We need the large wheel of a drone's rotor drive, to turn 7.1 times slower than its pinion. The pinion is brass: 10 teeth, module 0.4, 20°, profile shift +0.3, 4 mm wide from h -4 to 0. The centre distance is 16.2 mm. Heights count from the pod's seam.

The wheel drives a steel spindle with a 3.1 mm knurl from h -5 to 0; a head 4.5 mm across bears on it from below at h -5. The rotor's lift, 1.8 N, must go up through the wheel into the inner ring of a ball bearing whose underside is at h 1, with 0.3 mm of end play. The bearing's fixed outer ring begins at 4.9 mm diameter. A fixed plate lies above the teeth at h 1.

Peak torque is 33 mN m at up to 5,400 rpm, without grease. Make 240,000 a year.

Centres of 16.2 mm at module 0.4 make 81 teeth in all, so the wheel has 71. Its profile shift of -0.3 cancels the pinion's, which keeps the standard centres.

Acetal runs dry on brass and moulds accurately. The tooth force is 33 / 14.2 = 2.3 N; on a 3 mm face with a form factor of 0.4 that gives about 5 MPa, so a wider face isn't needed. The face lies from h -3.5 to -0.5, within the pinion's width.

The wheel is recessed to a 1 mm web with six holes, inside a 1.2 mm rim, to save weight. The hub is longer than the face. Its 3 mm bore grips the 3.1 mm knurl, and a nose 4.2 mm across ends at h 0.7. It leaves the 0.3 mm of play and touches only the inner ring.

The part in CadQuery (millimetres):

```python
"""Main gear."""

import math
import cadquery as cq

WALL = 1
DRAFT = 2                       # degrees, wall of the recess inside the rim
CORE_DRAFT = 0.7                # degrees, bosses and ribs
MODULE = 0.4
GEAR_TEETH = 71
SHIFT = 0.3
BACKLASH = 0.05
DECK_H = 1
BEARING_BORE = 3
END_PLAY = 0.3
GEAR_H, GEAR_W, GEAR_HUB_D, GEAR_HUB_H = -3.5, 3, 6, -5
GEAR_RIM_R = MODULE * (GEAR_TEETH / 2 - 1.25 - SHIFT) - 1.2
THRUST_D = 4.2


def slope(degrees):
    return math.tan(math.radians(degrees))


def polar(radius, degrees):
    return radius * math.cos(math.radians(degrees)), radius * math.sin(math.radians(degrees))


def steps(first, last, count):
    return [first + (last - first) * k / count for k in range(count + 1)]


def spur_outline(teeth, shift, height):
    """Involute teeth of 20 degrees, one on +x."""
    pitch, pressure = MODULE * teeth / 2, math.radians(20)
    base, root, tip = pitch * math.cos(pressure), pitch - MODULE * (1.25 - shift), pitch + MODULE * (1 + shift)
    thick = MODULE * (math.pi / 2 + 2 * shift * math.tan(pressure)) - BACKLASH

    def half_angle(radius):
        roll = math.acos(min(base / radius, 1))
        return math.degrees(thick / 2 / pitch + math.tan(pressure) - pressure - math.tan(roll) + roll)

    radii = steps(root, tip, 2)
    outline = cq.Workplane("XY", origin=(0, 0, height)).moveTo(*polar(root, -half_angle(root)))
    for middle in steps(0, 360, teeth)[:-1]:
        rising, falling = ([polar(r, middle + side * half_angle(r)) for r in radii] for side in (-1, 1))
        outline = (
            outline
            .threePointArc(rising[1], rising[2])
            .threePointArc(polar(tip, middle), falling[2])
            .threePointArc(falling[1], falling[0])
            .threePointArc(polar(root, middle + 180 / teeth), polar(root, middle + 360 / teeth - half_angle(root)))
        )
    return outline.close()


rim, bore = GEAR_RIM_R, BEARING_BORE / 2
hub_r, thrust_r, thrust_h = GEAR_HUB_D / 2, THRUST_D / 2, DECK_H - END_PLAY

recess = cq.Workplane("XY", origin=(0, 0, GEAR_H + WALL)).circle(rim).extrude(GEAR_W, taper=-DRAFT)
hub = (
    cq.Workplane("XZ")
    .polyline([
        (0, GEAR_HUB_H),
        (hub_r, GEAR_HUB_H),
        (hub_r + (GEAR_H - GEAR_HUB_H) * slope(CORE_DRAFT), GEAR_H),
        (hub_r - GEAR_H * slope(CORE_DRAFT), GEAR_H),
        (hub_r, 0),
        (thrust_r + thrust_h * slope(45), 0),
        (thrust_r, thrust_h),
        (0, thrust_h),
    ])
    .close()
    .revolve(360, (0, 0), (0, 1))
)
windows = (
    cq.Workplane("XY", origin=(0, 0, GEAR_H))
    .polarArray((rim + GEAR_HUB_D / 2) / 2, 0, 360, 6)
    .circle(2.8)
    .extrude(WALL)
)
bearing = (
    cq.Workplane("XZ")
    .polyline([(0, GEAR_HUB_H), (bore + 0.3, GEAR_HUB_H), (bore, GEAR_HUB_H + 0.3), (bore, DECK_H), (0, DECK_H)])
    .close()
    .revolve(360, (0, 0), (0, 1))
)

result = (
    spur_outline(GEAR_TEETH, -SHIFT, GEAR_H)
    .extrude(GEAR_W)
    .cut(recess)
    .union(hub)
    .cut(windows)
    .cut(bearing)
)
```
